- Job: the middle of a servo motor's body. It holds the stator, takes its heat and its 21 Nm, and joins the front flange to the rear shield.
- Datum: front end face, z = 0, on the motor's axis. The shield seats at z -99.
- Both neighbours enter with spigots 87.98 js7, 4.5 long, and press 1.5 mm O-rings on the end faces along a line through about (46.7, 0), (34.4, 31.3) and (0, 46.7), mirrored.
- Stator ring: 88.09 diameter, from z -24 to -94. A 3 x 3 x 32 key at 15° stands out of its back to radius 45.6.
- Four M4 screws run right through at (±43.7, ±25).
- A 3 x 8 dowel at (40.3, -29.2) in each end stands out 3.
- Outline within 98 square. Clear of 13 mm screw heads at (±40.7, ±40.7).
- No fan; splashed coolant.
- Yearly need: 20,000.

Nothing in the brief changes along the length except the bore and the dowels' holes, so a sawn length of 6063-T6 extrusion does the job. It also conducts heat well.

Slanted faces 46.5 mm from the axis let the corner screw heads pass. Side panels at 49 mm give the key's groove its depth. Hollows behind the top and bottom corners take out metal that carries little. They leave 4 mm of wall outside them and, at the thinnest, 1.3 mm over the stator.

The long screws run in 4.8 mm channels, left as extruded, so no 99 mm holes are drilled.

The bore is 88 mm at both ends and under the stator, for a 0.09 mm shrink fit. Between z -5 and -24 it is 87 mm, and that step stops the ring at its place. The key's groove is 3.2 mm wide, which leaves 0.1 mm a side for glue. Lead-ins at both ends guide the spigots.

The part in CadQuery (millimetres):

```python
"""Stator housing."""

import math
import cadquery as cq


def sin(degrees):
    return math.sin(math.radians(degrees))


def cos(degrees):
    return math.cos(math.radians(degrees))


def tan(degrees):
    return math.tan(math.radians(degrees))


def polar(radius, degrees):
    return radius * cos(degrees), radius * sin(degrees)


def swung(corner, degrees):
    x, y, *radius = corner
    return (x * cos(degrees) - y * sin(degrees), x * sin(degrees) + y * cos(degrees), *radius)


def four_holes(x, y):
    return [(x, y), (-x, y), (-x, -y), (x, -y)]


LEAD = 0.5  # lead-in chamfers
POINT = 140  # drills
FRAME = 98
FLANGE_T = 9
HALF = FRAME / 2
SLANT, SLANT_ANGLE, EDGE_R, ROOT_R = 46.5, 24, 2, 1.5
PANEL_Y, RIB_X, RIB_Y, RIB_ROOT_Y = 17.6, 46.8, 30.2, 34.3
TIES = four_holes(43.7, 25)
TIE_CHANNEL_D = 4.8  # extruded with the housing: ISO 273 coarse
DOWEL, DOWEL_D, DOWEL_L = (40.3, -29.2), 3, 8  # one at each end
DOWEL_OUT = 3
HOUSING_L, HOUSING_BORE, HOUSING_WALL = 99, 87, 4
REGISTER_D, REGISTER_L = 88, 5
TEETH = 12
STACK_Z = -33
STATOR_KEY_W = 3
STATOR_KEY_X = 43.7
KEY_GLUE = 0.1
STATOR_KEY_ROOM = 0.4  # between the key and the floor of its notch in the stator's back, since the housing's groove is left as extruded
TOOTH_ANGLES = [(k + 0.5) * 360 / TEETH for k in range(TEETH)]


def rounded(before, corner, after):
    """Start, middle and end of the arc that rounds a corner (x, y, radius); a sharp corner is one point."""
    point = cq.Vector(*corner[:2])
    if len(corner) < 3:
        return [point]
    radius = corner[2]
    back, on = ((cq.Vector(*c[:2]) - point).normalized() for c in (before, after))
    half = math.degrees(back.getAngle(on)) / 2
    return [
        point + back * (radius / tan(half)),
        point + (back + on).normalized() * (radius * (1 / sin(half) - 1)),
        point + on * (radius / tan(half)),
    ]


def outline(corners):
    """A closed outline through corners (x, y) or (x, y, radius)."""
    turns = [rounded(corners[k - 1], c, corners[(k + 1) % len(corners)]) for k, c in enumerate(corners)]
    last = turns[-1][-1]
    sketch = cq.Workplane("XY").moveTo(last.x, last.y)
    for start, *arc in turns:
        sketch = sketch.lineTo(start.x, start.y)
        if arc:
            sketch = sketch.threePointArc(*arc)
    return sketch.close()


def all_round(quarter):
    """A quarter's corners, mirrored about both axes."""
    upper = quarter + [(-x, y, *r) for x, y, *r in quarter[::-1]]
    return upper + [(-x, -y, *r) for x, y, *r in upper]


def blind_hole(d, depth):
    """A blind hole from z = 0 down, with the drill's point."""
    section = [(0, 0), (d / 2, 0), (d / 2, -depth), (0, -depth - d / 2 / tan(POINT / 2))]
    return cq.Workplane("XZ").polyline(section).close().revolve(360, (0, 0, 0), (0, 1, 0))


def slant_x(y, inset=0):
    return (SLANT - inset - y * sin(SLANT_ANGLE)) / cos(SLANT_ANGLE)


def body_corners():
    return all_round([
        (HALF, PANEL_Y, EDGE_R),
        (RIB_X, RIB_Y, ROOT_R),
        (slant_x(RIB_ROOT_Y), RIB_ROOT_Y, EDGE_R),
        (slant_x(HALF), HALF, EDGE_R),
    ])


def corner_voids():
    """The four hollows between the bore and the corners of the top and bottom flats."""
    top, inner = HALF - HOUSING_WALL, REGISTER_D / 2 + 2
    void = [(slant_x(top, HOUSING_WALL), top, 1.5), (12, top, 1), (*polar(inner / cos(7), 61), inner - 8), (slant_x(32, HOUSING_WALL), 32, 1)]
    return [[(sx * x, sy * y, r) for x, y, r in void][::sx * sy] for sx, sy in four_holes(1, 1)]


def keyway_corners():
    """The key's groove in the housing's bore, behind the first tooth."""
    floor, y = STATOR_KEY_X + STATOR_KEY_ROOM + STATOR_KEY_W / 2, STATOR_KEY_W / 2 + KEY_GLUE
    return [swung(c, TOOTH_ANGLES[0]) for c in ((floor, -y, 0.3), (floor, y, 0.3), (floor - STATOR_KEY_W, y), (floor - STATOR_KEY_W, -y))]


HOUSING_SEAT_Z, DOWEL_HOLE_L = STACK_Z + FLANGE_T, DOWEL_L - DOWEL_OUT + 0.6

register, end = REGISTER_D / 2, -HOUSING_L

housing = outline(body_corners()).extrude(-HOUSING_L)
for void in (*corner_voids(), keyway_corners()):
    housing = housing.cut(outline(void).extrude(-HOUSING_L))

housing = housing.cut(cq.Workplane("XY").pushPoints(TIES).circle(TIE_CHANNEL_D / 2).extrude(-HOUSING_L))

bore = (
    cq.Workplane("XZ")
    .polyline([
        (0, 0), (register + LEAD, 0), (register, -2 * LEAD), (register, -REGISTER_L), (HOUSING_BORE / 2, -REGISTER_L), (HOUSING_BORE / 2, HOUSING_SEAT_Z),
        (register, HOUSING_SEAT_Z), (register, end + 2 * LEAD), (register + LEAD, end), (0, end)])
    .close()
    .revolve(360, (0, 0, 0), (0, 1, 0))
)
housing = housing.cut(bore)

dowel_hole = blind_hole(DOWEL_D, DOWEL_HOLE_L)
housing = housing.cut(dowel_hole.translate((*DOWEL, 0)))
housing = housing.cut(dowel_hole.rotate((0, 0, 0), (1, 0, 0), 180).translate((*DOWEL, end)))

result = housing
```
